Coins dropped into a toy safe fall through a slot in its roof. Design the container that catches them and slides out through the door.

Take the top of the two supporting ledges as height zero, and the middle between them as the centre line. The ledges' inner edges are 60 mm apart. Side guides stand 75 mm apart. Keepers lie over the container at 46.5 mm, their inner edges 66 mm apart. All run 64 mm front to back, starting 10.5 mm behind the foremost point the container may reach with the door shut in normal use. From that point to the rear wall is 83 mm.

The slot is 40 mm long across the safe and 4 mm wide, centred 46.5 mm in front of the rear wall's inner face.

It carries 1 kg of coins, about 210 cm³ loosely packed. A child pulls it out with one finger. Indoors; 200,000 a year; cheap.

This is an open box with a lot of wall and little load, so I mould it in polypropylene, which also takes knocks and slides on painted steel. Walls and floor are 1 mm, with 1 degree of draft so that it leaves the core.

At the rim it is 74 mm wide, giving 0.5 mm of play to each guide, and 82 mm long. Its height of 45 mm leaves 1.5 mm under the keepers. They overlap the rim by 4 mm a side, so the box can't jump off its ledges. Inside it holds about 250 cm³ to the rim, against the 210 needed, and the slot lies well within its mouth.

The floor narrows to about 72.5 mm with the draft, which still leaves it resting on both ledges. Its lower edge has a 1.5 mm radius and the upright corners 4 mm.

A round notch in the front wall, 20 mm wide and 9 mm deep, lets a finger hook in. The core forms it, so the mould needs no slide.

The part in CadQuery (millimetres):

```python
"""Tray. It stands on z = 0, with the finger notch toward -y."""

import cadquery as cq

TRAY_W = 74
TRAY_L = 82
TRAY_H = 45
TRAY_WALL = 1
TRAY_R, TRAY_FLOOR_R, TRAY_DRAFT, FINGER_R = 4, 1.5, 1, 10


def tray_form(inset):
    """The outside of the tray (inset 0) or its inside (inset TRAY_WALL), as a solid."""
    rim = (
        cq.Sketch()
        .rect(TRAY_W - 2 * inset, TRAY_L - 2 * inset)
        .vertices()
        .fillet(TRAY_R - inset)
    )
    return (
        cq.Workplane(cq.Plane((0, 0, TRAY_H), (1, 0, 0), (0, 0, -1)))
        .placeSketch(rim)
        .extrude(TRAY_H - inset, taper=TRAY_DRAFT)
        .faces("<Z")
        .edges()
        .fillet(TRAY_FLOOR_R - inset)
    )


finger_notch = (
    cq.Workplane("XZ")
    .center(0, TRAY_H + 1)
    .circle(FINGER_R)
    .extrude(TRAY_L)
)

result = tray_form(0).cut(tray_form(TRAY_WALL)).cut(finger_notch)
```
